- Turns an encoder's spindle with a motor's shaft, and lets the two run up to 0.1 mm out of line.
- Both shaft ends are 16 mm across and face each other 3 mm apart. Each has a slot across its full face, 4 wide and 3 deep; the slots stand at right angles.
- Both ends sit in a bore of 18.5.
- Torque: up to 14 N mm, in both directions. One encoder pulse is 0.072°, so there may be no backlash.
- A bent steel leaf is supplied for each slot: 0.2 strip, 2.8 wide, 11.4 long and 1.95 high over its V when fitted. It presses on one flank with 3.4 N, and has to be held by this part.
- Up to 98 °C, greased once for life. 6,000 a year.

Only 3 mm separates the shafts, too little for a bellows. A slider with a tongue on each face, the two at right angles, fits: its disc is 16 across and 2 thick, with 0.5 of air on both sides.

Each tongue is 15 long and 3.85 wide. The 0.15 of play lets it slide when hot, but alone it would let the tongue tip about 0.66° either way, nine pulses. So the tongue has a pocket for the leaf, a slit 12 x 1 behind two lips, with a 7.2 mm window through which the V reaches the flank. The leaf holds the opposite side of the tongue on its own flank. At 6.5 mm from the middle, where the rounded corners begin, 3.4 N resists 22 N mm, against the 14 needed.

Acetal slides well but is too soft for years at 98 °C, so I mould it in PBT with 30% glass and rely on the grease.

CAD program (build123d, mm):

```python
"""Coupling. The slider of an Oldham coupling: two tongues at right angles, with play in their slots. Each has a pocket for a leaf spring."""

from build123d import *

STUB_D = 16
SLOT_W = 4
SLOT_DEPTH = 3
COUPLING_T = 2
TONGUE_L = 15
TONGUE_PLAY = 0.15
SLIT_L, SLIT_W, SLIT_LIP, WINDOW_L = 12, 1, 0.8, 7.2  # the leaf's pocket in each tongue
SLIT_FROM = SLOT_W / 2 - TONGUE_PLAY - SLIT_LIP - SLIT_W
TONGUE_PLACES = [Location((0, 0, 0), (180, 0, 0)), Location((0, 0, COUPLING_T), (0, 0, 90))]

with BuildPart() as tongue:
    with BuildSketch():
        with Locations((0, -TONGUE_PLAY / 2)):
            RectangleRounded(TONGUE_L, SLOT_W - TONGUE_PLAY, 1)
    extrude(amount=SLOT_DEPTH)
    chamfer(tongue.faces().sort_by(Axis.Z)[-1].edges(), 0.3)
    with BuildSketch():
        with Locations((0, SLIT_FROM)):
            Rectangle(SLIT_L, SLIT_W, align=(Align.CENTER, Align.MIN))
            Rectangle(WINDOW_L, SLOT_W, align=(Align.CENTER, Align.MIN))
    extrude(amount=SLOT_DEPTH, mode=Mode.SUBTRACT)
with BuildPart() as slider:
    with BuildSketch():
        Circle(STUB_D / 2)
    extrude(amount=COUPLING_T, taper=1)
    with Locations(TONGUE_PLACES):
        add(tongue.part)

result = slider.part
```
